A frameless motor for a gripper needs a housing that makes it a unit. Heights are from the housing's outer floor.

- Stator: 42 mm across, from 7.5 to 22.5, bonded in; its windings, 39 mm across with a 29 mm bore, reach 3 mm beyond each end. Six leads of 1.3 mm, side by side at 2 mm pitch, leave downward at 90°, 17.5 mm from the axis.
- Rear bearing: 6 × 13 × 5, from 1 to 6.
- End shield: 42.46 mm, from 26.5 to 32, held by radial M2.5 screws at 28.6, a quarter turn apart.
- Under the floor: a brake on three M2 screws (27 mm circle, at 30°, 150° and 270°) and three M2 posts for circuit boards at radius 18.5 (25°, 150° and 270°).
- The whole must pass a 48 mm opening.
- Air gap 0.4 mm; torque 0.25 N m; the stator's heat must get out.
- 800 a year.

Stator, rear bearing and end shield have to share one axis within a fraction of the 0.4 mm air gap, so all three seats are bored in one chucking. 6061-T6 turns well and carries the stator's heat outward.

The outside is 46.5 mm, which passes the 48 mm opening and leaves a 2.2 mm wall round the stator. Below it the bore narrows to 41 mm; that step sets the stator's height. The shield's bore is slightly wider than the stator's, so the stator drops through it freely.

The floor is 3.5 mm thick and threaded for the brake and the posts. An 18 mm boss on its inside holds the bearing, within the ring of the windings. One slot, 12.5 × 2.5 mm, lets the six leads out and also fixes how the stator is turned. The M2.5 countersinks are 5.9 mm wide so that the heads stay below the surface.

The model, in build123d:

```python
"""Motor housing. Its floor carries the rear bearing, the brake and the boards' posts.

It is drawn from its outer floor. Heights named _Z are taken from the gripper's wrist face, 41 below that floor.
"""

import math
from build123d import *

CLEAR = {2: 2.2, 2.5: 2.9, 3: 3.4, 4: 4.5, 5: 5.5, 6: 6.6}  # clearance holes
LEAD_IN = 0.5  # chamfer on bores and spigots
EDGE = 0.3  # broken edges
BOND = 0.03  # play of a bonded seat
ROOF_Z = 107
REDUCER_L = 34
REDUCER_Z = ROOF_Z - REDUCER_L
MOTOR_D, MOTOR_Z = 46.5, 41
MOTOR_L = REDUCER_Z - MOTOR_Z
MOTOR_FLOOR, MOTOR_ROOM_D = 3.5, 41
STATOR_D = 42
STATOR_Z = 48.5
MOTOR_BEARING = (6, 13, 5)  # 686
REAR_BEARING_Z = 42
BEARING_BOSS_D = 18
BEARING_LIP_D = 10.5
REAR_BOSS_Z = 46.5
SHIELD_D = 42.5
SHIELD_T = 5.5
SHIELD_Z = REDUCER_Z - SHIELD_T
SHIELD_SCREW_Z = 69.6
SHIELD_SCREW_ANGLES = (0, 90, 180, 270)
HOUSING_SINK_D = 5.9  # takes the largest M2.5 head of ISO 10642 under the housing's face
LEAD_SLOT_W, LEAD_SLOT_L, LEAD_SLOT_R = 2.5, 12.5, 17.5  # the leads that pass it clock the stator
BRAKE_PCD = 27
BRAKE_ANGLE = 30
POST_R = 18.5
POST_ANGLES = (25, 150, 270)  # uneven, so that the boards go on one way only
MOTOR_PLUG_ANGLE = 90


def polar(r, angle):
    return r * math.cos(math.radians(angle)), r * math.sin(math.radians(angle))


POSTS = [polar(POST_R, a) for a in POST_ANGLES]
BRAKE_SCREWS = [polar(BRAKE_PCD / 2, BRAKE_ANGLE + 120 * k) for k in range(3)]


def radial(angle, r, z):
    """A place on the circumference whose z axis points outward."""
    return Rot(0, 0, angle) * Pos(r, 0, z) * Rot(0, 90, 0)


def half_section(*points):
    """Half of a turned section, as (radius, z)."""
    with BuildSketch(Plane.XZ) as section:
        Polygon(*points, align=None)
    return section.sketch


stator_z, shield_z, bearing_z, boss_z = (z - MOTOR_Z for z in (STATOR_Z, SHIELD_Z, REAR_BEARING_Z, REAR_BOSS_Z))
seat_r, stator_r = (MOTOR_BEARING[1] + BOND) / 2, (STATOR_D + BOND) / 2
with BuildPart() as housing:
    revolve(half_section(
        (BEARING_LIP_D / 2, 0), (MOTOR_D / 2 - LEAD_IN, 0), (MOTOR_D / 2, LEAD_IN), (MOTOR_D / 2, MOTOR_L - EDGE), (MOTOR_D / 2 - EDGE, MOTOR_L),
        (SHIELD_D / 2 + EDGE, MOTOR_L), (SHIELD_D / 2, MOTOR_L - EDGE), (SHIELD_D / 2, shield_z), (stator_r, shield_z), (stator_r, stator_z),
        (MOTOR_ROOM_D / 2, stator_z), (MOTOR_ROOM_D / 2, MOTOR_FLOOR), (BEARING_BOSS_D / 2, MOTOR_FLOOR), (BEARING_BOSS_D / 2, boss_z),
        (seat_r + EDGE, boss_z), (seat_r, boss_z - EDGE), (seat_r, bearing_z), (BEARING_LIP_D / 2, bearing_z)), Axis.Z)
    with Locations(*BRAKE_SCREWS, *POSTS):
        Hole(1, MOTOR_FLOOR)  # M2
    with BuildSketch():  # way out for the phase leads
        with PolarLocations(LEAD_SLOT_R, 1, MOTOR_PLUG_ANGLE):
            SlotOverall(LEAD_SLOT_L, LEAD_SLOT_W, rotation=90)
    extrude(amount=MOTOR_FLOOR, mode=Mode.SUBTRACT)
    with Locations(*[radial(a, MOTOR_D / 2, SHIELD_SCREW_Z - MOTOR_Z) for a in SHIELD_SCREW_ANGLES]):
        CounterSinkHole(CLEAR[2.5] / 2, HOUSING_SINK_D / 2, 3, 90)

result = housing.part
```
